Design the rod that carries the piston of a high pressure syringe pump. It rises round the ball screw that drives it. Heights are from the ball nut's upper face, with the piston at its lower stop.

- Foot: screws into a 20 mm high carrier, M22 × 1, and lands on the nut.
- Piston: seats at 358 mm, with an M12 × 1 stud 14 mm long.
- Ball screw: 16 mm in diameter, reaches up to 258 mm and turns inside the part.
- The part travels 252 mm upward through a fixed O-ring for a 22 mm rod (groove at 274 to 276.5 mm), a guide ring of 22.1 mm bore (283 to 286 mm) and a 23 mm cylinder bore.
- Service: a 19 mm spanner holds it while the piston is undone. The tower's cover ends at 324 mm.
- Compression: up to 36.5 kN at overload.
- Leaked water, ethanol and solvents reach its outside, and must not reach the screw.
- Yearly need: 400.

The tube has to fit between a 16 mm screw and a 22.1 mm guide, so there is little metal to carry 36.5 kN. It is 22 mm outside with a 17 mm bore, which clears the screw by 0.5 mm all round. The weakest place is the threaded foot: a root of 20.8 mm leaves 112 mm², and 36,500 / 112 = 326 MPa. That is above the 280 MPa at which 316LN yields, so I use hardened 17-4PH.

It is turned, deep drilled from the foot and polished for the O-ring. The bore stops at 262 mm, 4 mm beyond the screw's end. The metal above it stays solid as far as the piston's tapped hole, so liquid can't run down inside to the screw.

The foot's thread ends at 21 mm. At full travel the O-ring's groove begins 22 mm above the foot, so the thread stays clear of the ring in use.

The 19 mm flats lie at 340 to 350 mm, clear above the cover when the piston is down. The M12 × 1 hole is threaded 16 mm deep, so the stud doesn't bottom.

The model, in OpenSCAD:

```openscad
// Push tube.

$fn = 96;

TUBE_D = 22;
TUBE_L = 358;
TUBE_BORE = [17, 262];  // diameter, depth
FINE = 1;
STUD_D = 12;
STUD_TAP = 16;
SPANNER = 19;
TUBE_FLATS = [TUBE_L - 18, TUBE_L - 8];
CHAMFER = 0.6;
eps = 0.01;

// Cylinder with both ends chamfered.
module chamfered_rod(d, l, c) {
    r = d / 2;
    rotate_extrude()
        polygon([[0, 0], [r - c, 0], [r, c], [r, l - c], [r - c, l], [0, l]]);
}

// Hole going down from z = 0.
module hole(d, depth) {
    translate([0, 0, -depth])
        cylinder(d = d, h = depth + eps);
}

// Blind tapped hole, drilled three pitches deeper than the thread.
module tapped(d, depth, pitch) {
    hole(d, depth);
    hole(d - pitch, depth + 3 * pitch);
}

module spanner_flats(low, high) {
    for (x = [-SPANNER, SPANNER])
        translate([x, 0, (low + high) / 2])
            cube([SPANNER, SPANNER, high - low], center = true);
}

difference() {
    chamfered_rod(TUBE_D, TUBE_L, CHAMFER);
    translate([0, 0, -eps])
        cylinder(d = TUBE_BORE[0], h = TUBE_BORE[1] + eps);
    translate([0, 0, TUBE_L])
        tapped(STUD_D, STUD_TAP, FINE);
    spanner_flats(TUBE_FLATS[0], TUBE_FLATS[1]);
}
```
